Two upright servo motors hang on the outside of a robot's frame, each on a bracket with this shelf on top. Take the motor's axis and the shelf's upper face as datum.

- The frame wall's outer face is 98.3 mm from the axis. The shelf is welded to it.
- Two gussets, 12.7 mm thick, are welded underneath, centred 84 mm to one side of the axis and 97 to the other.
- The motor sits on a sliding plate, 180 x 244 mm, held by four M10 screws at ±45 mm (square to the wall) and ±104 mm (along it).
- The plate slides 7 mm either way to tension a belt.
- A pulley 70 mm across, already on the motor, must go down through the shelf. The belt runs 45 mm below.
- Loads: a 27 kg motor and a 2 kN belt pull toward the wall.
- 120 a year.

The loads are modest: 2 kN on a 45 mm lever is 90 N m, and the gussets take it. So the shelf is flat S235, 12.7 mm thick, which gives M10 screws more than a diameter of thread. It is laser-cut, and tapped once the frame is welded, so that weld spatter can't spoil the threads.

With the gussets centred at 84 and 97 mm, one of the four holes can't be tapped through. The gusset centred at 97 mm reaches out to 103 mm, and runs 135 mm out from the wall. So it lies under the hole nearer the wall on that side, which starts at 99 mm, and blocks 4 mm of it. The hole can't move instead, since the motor's plate fixes its place. So the frame's designer is asked to move that gusset in by 13 mm, to 84 mm like the other, before the frame is welded. This leaves over 8 mm between gusset and hole for the weld. The shelf's own shape stays the same; the model below is of the shelf alone, without the gussets and the welds.

The opening is a slot-ended hole, 124 mm square to the wall and 112 along it. With the plate at either end of its travel the pulley still has 20 mm round it, room to lower the whole motor unit and feed it into the belt. At the inner end the plate's edge is only 1.3 mm from the wall, so the shelf is welded to the wall from below only: a fillet on top would stop the plate short.

The shelf is 174 x 240 mm. Along the wall this leaves 16 mm outside the screws' centres. The two free corners are cut off by 16 mm.

The part in OpenSCAD (millimetres):

```openscad
// Motor shelf. The origin is on the motor's axis, at the shelf's underside: the upper face is at z = 12.7, and the wall is toward -x.

$fn = 96;

eps = 0.01;

T13 = 12.7;

function corners(x, y) = [[x, y], [-x, y], [-x, -y], [x, -y]];

WALL_X = 165;
MOTOR_X = 276;
SHELF = [174, 240];
BIG_SLOTS = corners(45, 104);
BIG_SLOT_D = 10;
CHAMFER = 16;
MOTOR_SLOT = [124, 112];  // overall length and width

module slot_overall(length, width) {
    hull()
        for (side = [-1, 1])
            translate([side * (length - width) / 2, 0])
                circle(d = width, $fn = 256);
}

module shelf_outline() {
    x0 = WALL_X + T13 - MOTOR_X;
    x1 = x0 + SHELF[0];
    y1 = SHELF[1] / 2;
    polygon([
        [x0, -y1],
        [x1 - CHAMFER, -y1],
        [x1, -y1 + CHAMFER],
        [x1, y1 - CHAMFER],
        [x1 - CHAMFER, y1],
        [x0, y1]
    ]);
}

module motor_shelf() {
    difference() {
        linear_extrude(T13)
            difference() {
                shelf_outline();
                slot_overall(MOTOR_SLOT[0], MOTOR_SLOT[1]);
            }
        for (p = BIG_SLOTS)
            translate([p[0], p[1], -eps])
                cylinder(d = BIG_SLOT_D, h = T13 + 2 * eps);
    }
}

motor_shelf();
```
